A survey drone's telemetry radio and satellite receiver sit under an opening in its rear deck, and we need the removable lid, 60 a year. Measured aft from the opening's front edge, the recess is 338 mm long, 140 mm wide in front and 88 mm behind, with 14 mm corner radii; its ledge is 8 mm wide and lies 1.6 mm below the outer surface of a 2.7 mm deck. That surface rises 40 mm above its widest line as a superellipse, 168 mm wide with exponent 2.8 at 98 mm and 140 mm wide with exponent 2.6 at 238 mm, and the lid must continue it. One M4 thumb screw stands on the centre line at 10 mm, where the deck has a round seat, 13 mm across and 4.5 mm below the surface. Nothing may hang more than 20 mm below the crown, air suction is about 20 N, and both antennas must work through the lid.

The antennas rule out metal and carbon, and the double-curved shape with its hook would need a tool if it were moulded. At 60 a year I print it in PA12. The skin is 1.4 mm thick, which leaves 0.2 mm for paint and scatter in the 1.6 mm recess, and the outline stays 0.4 mm clear all round.

One screw holds only the front, so a 16 mm wide tongue hooks under the deck at the rear. It reaches 3.4 mm past the lid's edge, 0.3 mm below the deck. Its upper face slopes at 16°, so that the lid can be tilted in and swung down past the ledge. In front, a 10 mm boss stands on the screw's seat, with a 5 mm hole for a threaded insert that keeps the screw captive. Two ribs, 3 mm thick and 36 mm apart, stiffen the long flat crown. They reach 18 mm below it, within the 20 mm allowed. The suction sets their size: held only by screw and tongue, 325 mm apart, a lid with ribs 1.4 mm thick that reach 9 mm below the crown (second moment of area about 1000 mm⁴, PA12 at 1700 MPa) would bow up by 5 × 20 × 325³ / (384 × 1700 × 1000), about 5 mm, and its sides would leave the 1.6 mm recess. The thicker, deeper ribs raise the second moment to about 6000 mm⁴, which brings the bow down to about 0.9 mm. They run from beside the boss to beside the tongue, 4 mm clear of the ledge at each end, because the thin skin alone would bend too much between a shorter rib and the screw or tongue.

CAD program (build123d, mm):

```python
"""Radio hatch. y points aft and z up; the opening's front edge lies at y = 562, the crown at about z = 416."""

import math
from collections import namedtuple
from functools import cache
from build123d import *

GLUE = 0.1  # bond line
NOSE_Y, CONE_Y, END_Y, WAIST_Z, SEAM_Z, BELLY_Z = -485, 940, 1235, 376, 375, 250
HULL = (
    (NOSE_Y, 101, 50, BELLY_Z, 413, WAIST_Z, 4, 3),
    (-420, 101, 50, BELLY_Z, 418, WAIST_Z, 4, 3.2),
    (-300, 101, 50, BELLY_Z, 421, WAIST_Z, 4, 3.4),
    (-120, 101, 50, BELLY_Z, 422, WAIST_Z, 4, 3.4),
    (120, 101, 50, BELLY_Z, 419, WAIST_Z, 4, 3.4),
    (300, 101, 50, BELLY_Z, 418, WAIST_Z, 4, 3.2),
    (540, 94, 46, BELLY_Z, 417, WAIST_Z, 4, 3),
    (660, 84, 38, 263, 416, WAIST_Z, 3.6, 2.8),
    (800, 70, 26, 294, 416, WAIST_Z, 3.2, 2.6),
    (CONE_Y, 54, 14, 326, 416, WAIST_Z, 2.8, 2.4),
    (1060, 38, 7, 347, 416, 380, 2.4, 2.2),
    (1160, 24, 4, 361, 415, 386, 2.2, 2),
    (1215, 14, 2, 371, 411, 391, 2, 2),
    (END_Y, 6, 1, 383, 401, 392, 2, 2),
)
DRAFT = 3  # degrees, of the fuselage's sides below the widest line
DECK_WALL = 2.7
COVER_WALL = 1.4
Hatch = namedtuple("Hatch", "front rear half_front half_rear tongue latch")
FUEL_HATCH = Hatch(-124, -42, 58, 50, 1, ((0, -113),))
RADIO_HATCH = Hatch(562, 900, 70, 44, 1, ((0, 572),))
HATCH_R, HATCH_GAP, LEDGE, HATCH_TILT = 14, 0.4, 8, 16
LATCH_DROP = 4.5
LATCH_PAD = 1.5
HATCH_RIB, HATCH_RIB_WALL = 18, 3  # the radio hatch's ribs: reach below the crown, and thickness; they keep it in its recess under suction
HATCH_RIB_X = 18
PULL_Y = 245
Panel = namedtuple("Panel", "length root tip sweep thick camber flap_from flap_to spar_y spar_z spar_d pin_y pin_z plug_y plug_z plug")
WING = Panel(1515, 345, 235, 0, 0.14, 0.04, 990, 1490, 66, 9.5, 28, 265, 9.5, 140, 12.5, (60, 12))  # NACA 4414
CENTRE = WING._replace(tip=WING.root)
ROOT_X, WING_Y, WING_Z, INCIDENCE = 110, -128, 404, 1.5
EDGE = 1.3
Knob = namedtuple("Knob", "d high shank neck")  # thumb screws M4: the head, the shank and the length of its plain neck
HATCH_KNOB = Knob(13, 20, 15, 9.5)
WING_AT = Pos(ROOT_X, WING_Y, WING_Z) * Rot(-INCIDENCE, 0, 0)
ON_FLOOR = (Align.CENTER, Align.CENTER, Align.MIN)
HANGING = (Align.CENTER, Align.CENTER, Align.MAX)
CUT = Mode.SUBTRACT


def slab(x0, x1, y0, y1, z0, z1):
    return Solid.make_box(abs(x1 - x0), abs(y1 - y0), abs(z1 - z0), Plane((min(x0, x1), min(y0, y1), min(z0, z1))))


def peg(d, a, b):
    """A cylinder from point a to point b."""
    return Solid.make_cylinder(d / 2, (Vector(b) - Vector(a)).length, Plane(Vector(a), z_dir=Vector(b) - Vector(a)))


def at(place, *point):
    return (place * Pos(*point)).position


def faired(rows, y):
    """The row at y, on curves that pass through the given rows and never overshoot them."""
    k = max(0, min(sum(r[0] <= y for r in rows) - 1, len(rows) - 2))
    rate = lambda j, i: (rows[j + 1][i] - rows[j][i]) / (rows[j + 1][0] - rows[j][0])

    def slope(j, i):
        a, b = rate(max(j - 1, 0), i), rate(min(j, len(rows) - 2), i)
        return 2 * a * b / (a + b) if a * b > 0 else 0

    h = rows[k + 1][0] - rows[k][0]
    t = (y - rows[k][0]) / h
    return (y, *((1 + 2 * t) * (1 - t) ** 2 * rows[k][i] + t * (1 - t) ** 2 * h * slope(k, i) + t * t * (3 - 2 * t) * rows[k + 1][i] + t * t * (t - 1) * h * slope(k + 1, i) for i in range(1, len(rows[0]))))


def spline(points, tangents=None):
    return Edge.make_spline([Vector(p) for p in points], tangents, parameters=list(range(len(points))), scale=False)


def lines(*points):
    return [Edge.make_line(a, b) for a, b in zip(points, points[1:])]


def quarter(wide, high, n, lean, count=10):
    """A quarter of a superellipse from (wide, 0) to (0, high)."""
    points = []
    for k in range(count + 1):
        c, s = math.cos(math.pi / 2 * k / count), math.sin(math.pi / 2 * k / count)
        r = (abs(c) ** n + s ** n) ** (-1 / n)
        points.append(((wide - lean * r * s) * r * c, high * r * s))
    return points


def hull_edges(rows, y, wall=0):
    """The outline at y, wall inside the skin: crown, right side, belly, left side."""
    _, half, flat, belly, top, mid, below, above = faired(rows, y)
    inset = [wall * math.hypot(1, a - b) for a, b in zip(faired(rows, y + 0.5), faired(rows, y - 0.5))]
    half, belly, top = half - inset[1], belly + inset[3], top - inset[4]
    lean = (mid - belly) * math.tan(math.radians(DRAFT)) * min(below - 2, 1)
    side = [(flat + u, mid - v) for u, v in quarter(half - flat, mid - belly, below, lean)]
    crown = [(u, y, mid + v) for u, v in quarter(half, top - mid, above, 0)]
    other = [(-u, y, v) for u, _, v in crown[::-1]]
    step = math.pi / 20
    up, down, out = Vector(0, 0, top - mid) * step, Vector(0, 0, belly - mid) * step, Vector(half - flat - lean, 0, 0) * step
    return [
        spline(crown + other[1:], [up, -up]),
        spline([(-u, y, v) for u, v in side], [down + Vector(lean * step, 0, 0), out]),
        *lines((-flat, y, belly), (flat, y, belly)),
        spline([(u, y, v) for u, v in side[::-1]], [out, Vector(lean * step, 0, 0) - down]),
    ]


@cache
def hull(y0, y1, wall=0, step=35, rows=HULL):
    """The solid body between two stations, wall inside the skin."""
    count = max(round((y1 - y0) / step), 3)
    return Solid.make_loft([Wire(hull_edges(rows, y0 + (y1 - y0) * k / count, wall)) for k in range(count + 1)])


def chord(panel, x):
    """Leading edge and chord at x."""
    return panel.sweep * x / panel.length, panel.root + (panel.tip - panel.root) * x / panel.length


def ordinate(panel, s, length, side):
    """Height of the upper (1) or lower (-1) surface at the share s of a chord, by the NACA four-digit rule."""
    half = 5 * panel.thick * (0.2969 * math.sqrt(s) - 0.126 * s - 0.3516 * s ** 2 + 0.2843 * s ** 3 - 0.1036 * s ** 4)
    camber = panel.camber * ((0.8 * s - s * s) / 0.16 if s < 0.4 else (0.2 + 0.8 * s - s * s) / 0.36)
    return (camber + side * half) * length + side * EDGE * s


def surface(panel, x, y, side):
    nose, length = chord(panel, x)
    return ordinate(panel, (y - nose) / length, length, side)


def foil_side(panel, x, side, wall=0, end=1, shape=None, count=16):
    """One surface at x from the leading edge to the share end of the chord, wall inside the skin."""
    nose, length = shape or chord(panel, x)
    end = min(end, 1 - wall / length)
    points = [(x, nose + wall, 0)]
    for k in range(1, count + 1):
        s = end * (k / count) ** 2
        z = ordinate(panel, s, length, side)
        tilt = math.atan((ordinate(panel, s * 1.001, length, side) - z) / (s * 0.001 * length))
        points.append((x, nose + s * length + side * wall * math.sin(tilt), z - side * wall * math.cos(tilt)))
    return spline(points, [Vector(0, 0, points[1][2]), Vector(points[-1]) - Vector(points[-2])])


def foil(panel, x, wall=0, end=1, shape=None):
    upper, lower = (foil_side(panel, x, side, wall, end, shape) for side in (1, -1))
    return Wire([upper, *lines(upper @ 1, lower @ 1), lower])


@cache
def foil_body(panel, x0, x1, wall=0, end=1):
    return Solid.make_loft([foil(panel, x, wall, end) for x in (x0, x1)], ruled=True)


def crest(y, x=0):
    """Height of the top at y and x, on the fuselage or on the wing where that stands higher."""
    on_wing = at(WING_AT, 0, y - WING_Y, surface(WING, 0, y - WING_Y, 1)).Z if 0 < y - WING_Y < WING.root else 0
    _, half, _, _, top, mid, _, above = faired(HULL, y)
    return max(mid + (top - mid) * (1 - abs(x / half) ** above) ** (1 / above), on_wing)


def hatch_prism(hatch, inset):
    with BuildPart() as prism:
        with BuildSketch(Plane.XY.offset(SEAM_Z + 5)) as plan:
            Polygon((-hatch.half_front, hatch.front), (hatch.half_front, hatch.front), (hatch.half_rear, hatch.rear), (-hatch.half_rear, hatch.rear), align=None)
            fillet(plan.vertices(), HATCH_R)
            if inset:
                offset(amount=-inset)
        extrude(amount=80)
    return prism.part


def latches(hatch):
    """Where a hatch bears on the deck: at its screw, or at its magnets if it has no screw."""
    return [(x, y, crest(y, x * 1.1) - LATCH_DROP) for x, y in hatch.latch]


def stub(wall=0, end=1, inset=GLUE):
    """The wing's section carried across the fuselage."""
    return WING_AT * foil_body(CENTRE, inset - 2 * ROOT_X, -inset, wall, end)


def cover(hatch):
    """A hatch: the skin inside its outline, ribs and latch bosses. A screwed one has a tongue that hooks under the ledge."""
    span = hatch.front - 3, hatch.rear + 3
    outer, inner = hull(*span), hull(*span, COVER_WALL)
    if hatch is FUEL_HATCH:
        outer, inner = outer + stub(), inner + stub(COVER_WALL, 0.9)
    with BuildPart() as lid:
        add(outer & hatch_prism(hatch, HATCH_GAP) & slab(-100, 100, *span, SEAM_Z + 10, 500))
        add(inner, mode=CUT)
        if hatch is not FUEL_HATCH:
            for x in (HATCH_RIB_X, -HATCH_RIB_X):
                add(outer & slab(x - HATCH_RIB_WALL / 2, x + HATCH_RIB_WALL / 2, hatch.front + 1.5 * LEDGE, hatch.rear - 1.5 * LEDGE, crest((hatch.front + hatch.rear) / 2) - HATCH_RIB, 500))
        if hatch.tongue:
            along = lambda u: (hatch.rear if hatch.tongue > 0 else hatch.front) - hatch.tongue * u
            toe, heel, top = min(crest(along(-3)), crest(along(LEDGE))) - DECK_WALL - 0.3, LEDGE + 1.5, crest(along(LEDGE + 3)) - 0.8
            low = toe - heel * math.tan(math.radians(HATCH_TILT))
            with BuildSketch(Plane.YZ):
                Polygon(*[(along(u), z) for u, z in ((-3, toe), (0, toe), (heel, low), (heel, top), (heel + 3, top), (heel + 3, low - 3), (heel, low - 3), (-3, toe - 2))][::-hatch.tongue], align=None)
            extrude(amount=8, both=True)
            with Locations(*latches(hatch)):
                Cylinder(5, LATCH_DROP + LATCH_PAD, align=ON_FLOOR)
                Cylinder(2.5, 10, align=ON_FLOOR, mode=CUT)
        else:
            for x, y, z in latches(hatch):
                add(hull(*span, COVER_WALL / 2) & peg(10, (x, y, z), (x, y, z + 10)))
                add(peg(6.1, (x, y, z), (x, y, z + 3)), mode=CUT)
            with Locations((0, PULL_Y, crest(PULL_Y) + LATCH_PAD)):
                Cylinder(5, HATCH_KNOB.shank, align=HANGING)
                Cylinder(2.5, HATCH_KNOB.shank, align=HANGING, mode=CUT)
    return lid.part


@cache
def make_radio_hatch():
    return cover(RADIO_HATCH)


result = make_radio_hatch()
```
